Between the gearmotor and the plastic wheel of a small balancing robot, this part passes on torque in both directions without play that the control would feel. From the gearbox's face, a 12 mm boss ends at 6 mm and the 6 mm shaft at 21 mm, its last 12 mm flattened to 5.5 mm; the wheel's hexagon socket, 12.2 mm across flats, runs from 22 mm to its seat at 27 mm, where an M4 × 6 screw comes through a 2 mm web. The motor gives 0.1 N m steadily and 0.47 N m stalled, a hand may twist the wheel with 1 N m, and up to 55 N bears on the tyre at 27.5 mm. Production takes 6,000 a year.

The wheel wants a 12 mm hexagon, so I start from 12 mm hexagon bar in brass C360 and keep the bar's own flats over the last 6 mm. The other 12 mm is turned to 11.5 mm diameter. The part is 18 mm long, from 9 mm to the seat, which leaves 3 mm to the gearbox's boss.

The 6 mm bore is 12.5 mm deep. It takes the whole flattened length, 12 mm, and leaves 0.5 mm at the end so that the shaft never bottoms. Beyond it an M4 thread about 4.5 mm long takes the 4 mm of screw that passes the web.

Two M2.5 set screws, 90° apart and 7.5 mm from the inner end, remove the play on the shaft: one presses on the flat, the other on the round. At stall the first sees roughly 0.47 N m / 0.75 mm = 630 N at the edge of its tip, which is 1.5 mm across. A 1 N m twist doubles that and may mark the shaft, which is to be tested. The 2.75 mm wall gives the screw 2.5 mm of thread. A 1 mm chamfer on the corners leads the hexagon into its socket; the program's 1.1 mm starts 0.1 mm outside them.

In that socket the hexagon has 0.2 mm of slack, enough to turn about 1.7° each way, and only the M4 screw's clamping holds it still. With a friction of 0.2 at 4 mm radius, 0.1 N m needs about 125 N of clamping and a stall about 590 N. Whether the plastic web keeps that up is to be tested.

The model, in CadQuery:

```python
"""Coupling. z = 0 is the end that slides on the shaft."""

from math import cos, pi, radians, tan
import cadquery as cq

HEX_AF = 12
COUPLING_L = 18
COUPLING_D = 11.5
COUPLING_HEX_L = 6
COUPLING_BORE_L = 12.5
COUPLING_PILOT_D = 5.8
SET_SCREW_Z = 7.5
SET_SCREW_D = 2.5
COUPLING_EDGE, HEX_LEAD = 0.4, 1.1
SHAFT_D = 6

corner, hex_z, edge = HEX_AF / 2 / cos(pi / 6) + 0.1, COUPLING_L - COUPLING_HEX_L, COUPLING_EDGE
pilot, pilot_end = COUPLING_PILOT_D / 2, COUPLING_BORE_L + 0.5

outside = [(COUPLING_D / 2 - edge, 0), (COUPLING_D / 2, edge), (COUPLING_D / 2, hex_z), (corner, hex_z), (corner, COUPLING_L - HEX_LEAD), (corner - HEX_LEAD, COUPLING_L)]
end_thread = [(2.2, COUPLING_L), (2, COUPLING_L - 0.2), (2, pilot_end + (pilot - 2) * tan(radians(31)))]  # M4
bore = [(pilot, pilot_end), (pilot, COUPLING_BORE_L), (SHAFT_D / 2, COUPLING_BORE_L), (SHAFT_D / 2, edge), (SHAFT_D / 2 + edge, 0)]

hexagon = cq.Workplane("XY").polygon(6, HEX_AF / cos(pi / 6)).extrude(COUPLING_L)
coupling = (
    cq.Workplane("XZ")
    .polyline(outside + end_thread + bore)
    .close()
    .revolve(360, (0, 0, 0), (0, 1, 0))
    .intersect(hexagon)
)
for side in ("XZ", "YZ"):  # two set screws, one on the shaft's flat
    set_screw = cq.Workplane(side, origin=(0, 0, SET_SCREW_Z)).circle(SET_SCREW_D / 2).extrude(COUPLING_D)
    coupling = coupling.cut(set_screw)

result = coupling
```
